- Closes the open side of a small ABS fan wheel, so that air can't slip over its blades.
- The wheel has nine blades, with inner ends at radius 10.9 mm and tips at 27.6 mm. The shroud is joined to their upper edges for good.
- Datum: those upper edges.
- The fixed cover above lies from +1.8 to +3.3 mm and has a hole 24.1 mm across on the same axis, through which the air enters.
- The scroll's wall is 30.2 mm from the axis at its nearest.
- 14,000 rpm, about 10 mbar across the gap to the cover.
- One per fan; 60,000 fans a year.

Two leaks matter: over the blades, and back through the gap at the inlet. The first is closed by welding the ring to the blades with ultrasound, so it is ABS like the wheel. Between two flat faces, the ring's underside and the blades' edges, 1.0 mm wide, nothing would start the melt, and the ring could come loose at speed. So four pointed ridges run round the underside, at radii of 14, 18, 22 and 26 mm, each 0.3 mm high and 0.6 mm wide at its foot. As full circles they cross all nine blades however the ring is turned, which gives 36 welds. There they melt away, and the ring comes down on the edges. Between the blades they stay, and take 0.3 mm of the 5.2 mm height that the air has there.

For the second, a collar 23.2 mm across rises 2.9 mm into the cover's hole. It overlaps the hole's edge by 1.1 mm with a gap of 0.45 mm all round. That gap is about 33 mm², against 346 mm² in the 21 mm eye. The eye ends just inside the blades' inner ends, so none of them stands in the open inlet.

The plate is 1.1 mm thick and clears the cover by 0.7 mm. A lip round the edge reaches 0.7 mm down outside the blade tips, at a radius of 27.7 mm, and centres the ring for welding; at 14,000 rpm an off-centre ring would shake. While the ring still stands on the 0.3 mm ridges, 0.4 mm of the lip is already round the tips. The lip's outside stays 1.6 mm from the scroll. The shape is moulded between two halves, gated at the rim.

CAD program (CadQuery, mm):

```python
"""Impeller shroud. Its outer lip centres it on the tips of the blades."""

import cadquery as cq

IMPELLER_D = 56
EYE_D = 21
RIDGE_RADII, RIDGE_H = (14, 18, 22, 26), 0.3  # they start the weld where they cross the blades


def turned(corners):
    """A section (radius, z) revolved about an upright axis."""
    return cq.Workplane("XZ").polyline(corners).close().revolve(360, (0, 0, 0), (0, 1, 0))


eye, r = EYE_D / 2, IMPELLER_D / 2
ridges = [corner for at in RIDGE_RADII for corner in ((at - RIDGE_H, 0), (at, -RIDGE_H), (at + RIDGE_H, 0))]
shroud = turned([(eye, 0), *ridges, (r - 0.3, 0), (r - 0.3, -0.7), (r + 0.6, -0.7), (r + 0.6, 1.1), (eye + 1.1, 1.1), (eye + 1.1, 2.9), (eye, 2.9)])

result = shroud
```
